Under the nose of a delivery drone hangs a small housing for the telemetry radio and for the button that opens the parcel hook. Datum: the centre of the 9 mm lead hole in the belly, x to the left, y aft.

It hangs from two M3 screws at x = ±25, y = +1. The belly is flat to 5 mm forward of the datum and curves up beyond. The battery's front face is at y = +10, and a tray lies 72 mm below the belly, with its front edge at y = −9. Forward there is free air.

The radio, 38 × 26 × 10 mm, lies on a separate cover that closes the housing from below and must come off for service. The button is an M8 panel type, 23 mm deep inside. The loader presses it from the aircraft's left. Leads come down through the belly hole. Full sun, dry weather; 150 a year.

The housing carries little load but has several features, and 150 a year don't pay for a mould, so I print it in ASA, which stands sunlight.

It is 72 mm wide, 45 mm deep and 67 mm high. The cover's 2 mm plate brings it to 69 mm, 3 mm above the tray. The rear wall stands at y = +8, 2 mm from the battery, and the rest reaches forward under the nose.

Walls and roof are 1.6 mm. The roof has two 3.4 mm screw holes and a 9 mm lead hole that meets the belly's. The button's 8.3 mm hole is in the left wall, 40 mm below the roof, so its body stays well above the radio.

The case prints on its roof with the mouth up. Two 7 mm bosses run down the side walls for their full height, so they don't overhang. Each has a 2.3 mm pilot hole, 10 mm deep, for a tapping screw that holds the cover.

The tray reaches 17 mm under the cover, and the 3 mm between them don't let the cover drop straight out with the 10 mm radio on it. It has to slide forward and tip its front down. With the radio in the middle of the cover and 0.5 mm of tape under it, the radio catches on the front wall by about 0.2 mm. So I have it stuck 5 mm further aft, with its rear edge 4.5 mm from the cover's. The cover then slides about 7 mm forward and tips 19.5° over the tray's front edge. There the radio's top front edge comes level with the case's mouth, 20.4 mm along the cover from the tray's edge and 12.5 mm above the cover's underside. That puts it 20.4 × cos 19.5° + 12.5 × sin 19.5° = 23.4 mm ahead of the tray's edge. The inside of the front wall is 26.4 mm ahead, which leaves 3 mm. The cover is a part of its own, and the model draws only the case.

The model, in build123d:

```python
"""Front case. The roof's outside lies on z = 0, with its middle at the origin, 14.5 mm forward of the lead hole.

CASE_HOLE, CASE_SCREWS and CASE_Y are measured from the aircraft's middle.
"""

from build123d import *

CASE_HOLE = (0, -88)
CASE_HOLE_D = 9
M3_CLEAR = 3.4
CASE_W, CASE_H, CASE_DEEP, CASE_Y, CASE_T, CASE_EDGE = 72, 69, 45, -102.5, 1.6, 4
CASE_SCREWS = [(x, -87) for x in (-25, 25)]
LID_T = 2  # the radio is stuck on the cover 5 mm aft of its middle, so that both tip out over the tray
LID_SCREWS = 63
LID_BOSS = 7
LID_PILOT = (2.3, 10)
LOAD_BUTTON, LOAD_BUTTON_D = (-11.5, -40), 8  # in the case's left side


def turned(*points):
    """A body of revolution about z, from its (radius, z) corners."""
    with BuildPart(mode=Mode.PRIVATE) as body:
        with BuildSketch(Plane.XZ):
            Polygon(*points, align=None)
        revolve(axis=Axis.Z)
    return body.part


def rod(d, z0, z1):
    return turned((0, z0), (d / 2, z0), (d / 2, z1), (0, z1))


def case_room(inset):
    """The inside of the case, seen from below, with a screw boss on each side wall."""
    with BuildSketch(mode=Mode.PRIVATE) as room:
        RectangleRounded(CASE_W - 2 * (CASE_T + inset), CASE_DEEP - 2 * (CASE_T + inset), CASE_EDGE - CASE_T - inset)
        with GridLocations(LID_SCREWS + LID_BOSS, 0, 2, 1):
            SlotCenterToCenter(LID_BOSS, LID_BOSS + 2 * inset, mode=Mode.SUBTRACT)
    return room.sketch


mouth = LID_T - CASE_H
with BuildPart() as case:
    with BuildSketch():
        RectangleRounded(CASE_W, CASE_DEEP, CASE_EDGE)
    extrude(amount=mouth)
    chamfer(case.edges().group_by(Axis.Z)[-1], 0.5)
    extrude(Pos(0, 0, -CASE_T) * case_room(0), mouth, mode=Mode.SUBTRACT)
    with Locations((0, -CASE_Y)):
        with Locations(*CASE_SCREWS):
            Hole(M3_CLEAR / 2, CASE_T)
        with Locations(CASE_HOLE):
            Hole(CASE_HOLE_D / 2, CASE_T)
    add([Pos(s * LID_SCREWS / 2, 0, mouth) * rod(LID_PILOT[0], 0, LID_PILOT[1]) for s in (-1, 1)], mode=Mode.SUBTRACT)
    with Locations(Plane.YZ.offset(CASE_W / 2)), Locations(LOAD_BUTTON):
        Hole(LOAD_BUTTON_D / 2 + 0.15, CASE_T)

result = case.part
```
